Two side plates carry a three-pole switch inside a steel box. One pattern must serve both sides, the second turned by 180 degrees; 1,000 a year.

Heights are from the box's back, y is from the crossbar, and offsets are outward from the plate's inner face.

- Box: M4 at y ±48, offset 13.7.
- Switch base: underside at height 42.1, M4 at y ±80, offset 13.7.
- Crossbar: 9.4 mm journal, y 0, height 74.1.
- Lever shaft: bronze bush 12 mm outside with a 2 mm outer flange, y 0, height 24.1.
- Lever: runs at offset 6.1. Its 9.525 mm drive pin passes through the plate, 78 mm from the shaft, and must stop 25 degrees either side of upright.
- Spring post, 8 mm: y −64, height 106. It takes 290 N at offset 13.8. Its 12 mm head lies on the inner face and is welded there before plating.
- Pawl pins, 4.9 mm: y 56, heights 82.1 and 68.1. They too are welded at the inner face before plating.

The screws into the box are driven from the front.

All the pivots of the switch have to keep their distances, so I put them in one plate: 2.28 mm S235, laser cut, bent and zinc plated. Crossbar and lever shaft lie on its centre line, and so the same plate fits either side when turned round.

A foot 112 mm long bends outwards onto the box. Two ledges 18 mm wide bend out under the switch base. They stand at y ±80, beyond the foot's screws at ±48, so they do not cover those screws from the front. On the lever's side the spring does lie over the screw at −48, and a ball-end key has to reach that one at a slant.

An arc slot 10.5 mm wide lets the drive pin through, and its ends are the lever's stops. No separate stop has to be set.

The lever runs 6.1 mm from the inner face. Sheet and bush flange take 4.3 mm of that and leave 1.8 mm for a washer. The bush hole is reamed for a press fit.

At the post, 290 / (8 × 2.28) gives 16 MPa of bearing pressure. That leaves out the overhang: 290 × (13.8 − 1.14) is 3.7 N·m, and in the hole alone it would add 6 × 3,670 / (8 × 2.28²), about 530 MPa, far beyond the yield point of S235. So the post's head and weld must carry it. The post also tilts under its overhung load, which is to be tested.

The part in CadQuery (millimetres):

```python
"""Switch frame.

x = 0 is the plate's inner face. z = 0 is the outside of the box's back, 1.9 behind the inside face from which the brief counts heights.
"""

from math import cos, degrees, radians, sin
import cadquery as cq

WALL = 1.9
LINK = 2.28
M4 = 4.5
CLINCH = 5.4  # hole for an M4 clinch nut
AXLE_Z = 76
FLOOR_Z = 52
FLOOR = 8
LEAN = 25
FRAME_X = 69.3
FIXING_X, FOOT_Y, LUG_Y = 83, 48, 80
JOURNAL = 9.4
PIVOT, PAWL = (0, 26), (56, 84)
PIN_R = 78
ANCHOR_R = 104
SPLAY = 38
DRIVE_D = 9.525
BEARING_D = 12
PIN_SPIGOT = 4.9
POST_D = 8
ANCHOR = (
    PIVOT[0] - ANCHOR_R * sin(radians(SPLAY)),
    PIVOT[1] + ANCHOR_R * cos(radians(SPLAY)),
)
PAWL_STOP = 14
PAWL_PINS = [PAWL, (PAWL[0], PAWL[1] - PAWL_STOP)]


def bent(z, way, length, width):
    """A bent strip: its flat has one face at z, and it turns up (way 1) or down (way -1) into the frame."""
    end, bend, inside = (z + way * n * LINK for n in (3, 2, 1))
    return (
        cq.Workplane("XZ")
        .moveTo(0, end)
        .lineTo(0, bend)
        .tangentArcPoint((2 * LINK, z), relative=False)
        .lineTo(length, z)
        .lineTo(length, inside)
        .lineTo(2 * LINK, inside)
        .tangentArcPoint((LINK, bend), relative=False)
        .lineTo(LINK, end)
        .close()
        .extrude(width / 2, both=True)
    )


def both_legs(leg):
    return [(-x, z) for x, z in reversed(leg)] + leg


def arc_slot(radius, angle, pin):
    """A slot about a pivot in which a pin travels through this angle."""
    half = radians(angle - degrees(1 / radius)) / 2
    outer, inner = radius + (pin + 1) / 2, radius - (pin + 1) / 2
    return (
        cq.Workplane("YZ", origin=(0, *PIVOT))
        .moveTo(-outer * sin(half), outer * cos(half))
        .threePointArc((0, outer), (outer * sin(half), outer * cos(half)))
        .tangentArcPoint((inner * sin(half), inner * cos(half)), relative=False)
        .threePointArc((0, inner), (-inner * sin(half), inner * cos(half)))
        .tangentArcPoint((-outer * sin(half), outer * cos(half)), relative=False)
        .close()
        .extrude(LINK)
    )


x, ledge = FIXING_X - FRAME_X, FLOOR_Z - FLOOR
foot, top = WALL + 3 * LINK, ledge - 3 * LINK

frame = (
    cq.Workplane("YZ")
    .polyline(both_legs([(LUG_Y + 9, foot), (LUG_Y + 9, top), (LUG_Y - 11.5, top), (LUG_Y - 11.5, 90), (75, 100), (75, 113), (69, 119)]))
    .close()
    .extrude(LINK)
    .cut(arc_slot(PIN_R, 2 * LEAN, DRIVE_D))  # the slot's ends stop the lever
)

for places, d in (
    ([(0, AXLE_Z)], JOURNAL + 0.25),
    ([PIVOT], BEARING_D),
    ([ANCHOR], POST_D + 0.1),
    (PAWL_PINS, PIN_SPIGOT + 0.1),
):
    frame = frame.cut(cq.Workplane("YZ").pushPoints(places).circle(d / 2).extrude(LINK))

feet = (
    bent(WALL, 1, x + 8, 2 * (FOOT_Y + 8))
    .copyWorkplane(cq.Workplane("XY", origin=(0, 0, foot)))
    .pushPoints([(x, -FOOT_Y), (x, FOOT_Y)])
    .hole(M4)
)
lug = (
    bent(ledge, -1, x + 8, 18)
    .copyWorkplane(cq.Workplane("XY", origin=(0, 0, ledge)))
    .pushPoints([(x, 0)])
    .hole(CLINCH)
)

frame = frame.union(feet)
for y in (-LUG_Y, LUG_Y):
    frame = frame.union(lug.translate((0, y, 0)))

result = frame
```
